A cargo hook closes with two equal jaws that meet in the middle under the sling. Design the jaw. Datum: its pivot axis, x toward the hook's middle, y up.

- Pivot: fixed 5 mm steel pin between side plates 6 mm apart. The middle of the hook is at x 17.5.
- A steel yoke, 5 mm thick, holds the jaw shut from above. Its flat toe spans x −6.2 to −10.8, at y 1.7 when shut. It rises 6.7 mm to let the jaw swing down by 48°, and pushes it shut again on its way back.
- Nearer the middle, the yoke's heel stands at y 6.3 over the pivot; do not touch it in any position.

The hook lifts 80 kg, so each jaw gets 392 N near its tip. Slings drag over it, grit gets in, and nobody oils it. 8,000 jaws a year.

The jaw is a flat two-armed lever, so I cut it by laser from 5 mm sheet. That leaves 1 mm of play between the side plates for grit. Stainless 420, hardened to 48 HRC, resists wear from slings and yoke without oil.

The tip ends at x 17.2, so the two jaws meet with a gap of 0.6 mm.

The tail is 8.5 mm long with a round end of 3.2 mm radius, which rolls under the flat toe. It starts 10° below the level and ends 38° above. The yoke's lever arm thus stays between 6.7 and 8.5 mm, and pushing down always shuts the jaw.

Shut, the tail presses on the yoke with 392 × 17.2 / 8.4 = 800 N. The arm is 9 mm high at 6 mm from the pivot. Its rounded edges leave it a section modulus of 55 mm³, so it sees 392 × 11.2 / 55 = 80 MPa.

The hub has 6 mm radius and clears the heel by 0.3 mm. Its hole is reamed to 5.1 mm.

The laser leaves the edges under the sling square, with no radius at all, and these can cut it under load. So both edges get a smooth radius of 2 mm, from the hub along the arm's top, round its tip and back underneath. A ball cutter mills them before hardening, and they are polished after it. The tip's corners have a radius of 3 mm, so that the round runs past them without a point. The tail stays square, so that the yoke bears on its full width.

The part in OpenSCAD (millimetres):

```openscad
// Jaw. The tip points to -x; the yoke bears on the tail.

$fn = 96;
eps = 0.01;

JAW_X = 17.5;
JAW_H = 5;
JAW_ROUND = 2;  // on the arm's edges, which the sling lies over
JAW_TAIL = 8.5;
JAW_TAIL_AT = -10;
JAW_TAIL_R = 3.2;
JAW_HUB_R = 6;
JAW_BORE = 5.1;
CORNER_R = 3;

tip_x = 0.3 - JAW_X;
root_x = -4.4;
tail = JAW_TAIL * [cos(JAW_TAIL_AT), sin(JAW_TAIL_AT)];

// A disc with its rims rounded
module round_disc(r, h, rim) {
    rotate_extrude()
        polygon([
            [0, 0],
            for (a = [-90:3.75:0]) [r - rim + rim * cos(a), rim + rim * sin(a)],
            for (a = [0:3.75:90]) [r - rim + rim * cos(a), h - rim + rim * sin(a)],
            [0, h]
        ]);
}

// The arm's root ends inside the hub and the body
module arm() {
    low = atan2(-6.5 + 7.5, root_x - tip_x);
    high = atan2(2.85 + 0.5, root_x - tip_x);
    hull()
        for (x = [tip_x + CORNER_R, -3]) {
            translate([x, -7.5 + (x - tip_x) * tan(low) + CORNER_R / cos(low), 0])
                round_disc(CORNER_R, JAW_H, JAW_ROUND);
            translate([x, -0.5 + (x - tip_x) * tan(high) - CORNER_R / cos(high), 0])
                round_disc(CORNER_R, JAW_H, JAW_ROUND);
        }
}

// The web from the arm to the tail, with its lower corner rounded
module body() {
    corner = [2, -6];
    heel = tail - [0, 2.5];
    before = atan2(corner.y + 6.5, corner.x - root_x);
    after = atan2(heel.y - corner.y, heel.x - corner.x);
    inward = (before + after) / 2 + 90;
    centre = corner + CORNER_R / cos((after - before) / 2) * [cos(inward), sin(inward)];
    linear_extrude(JAW_H)
        hull() {
            polygon([[root_x, -6.5], heel, tail, [0, 4], [root_x, 0]]);
            translate(centre) circle(CORNER_R);
        }
}

difference() {
    union() {
        // the arm is rounded before hub and tail join it, so that these stay square
        arm();
        body();
        cylinder(r = JAW_HUB_R, h = JAW_H);
        translate(tail) cylinder(r = JAW_TAIL_R, h = JAW_H);
    }
    translate([0, 0, -eps]) cylinder(d = JAW_BORE, h = JAW_H + 2 * eps);
}
```
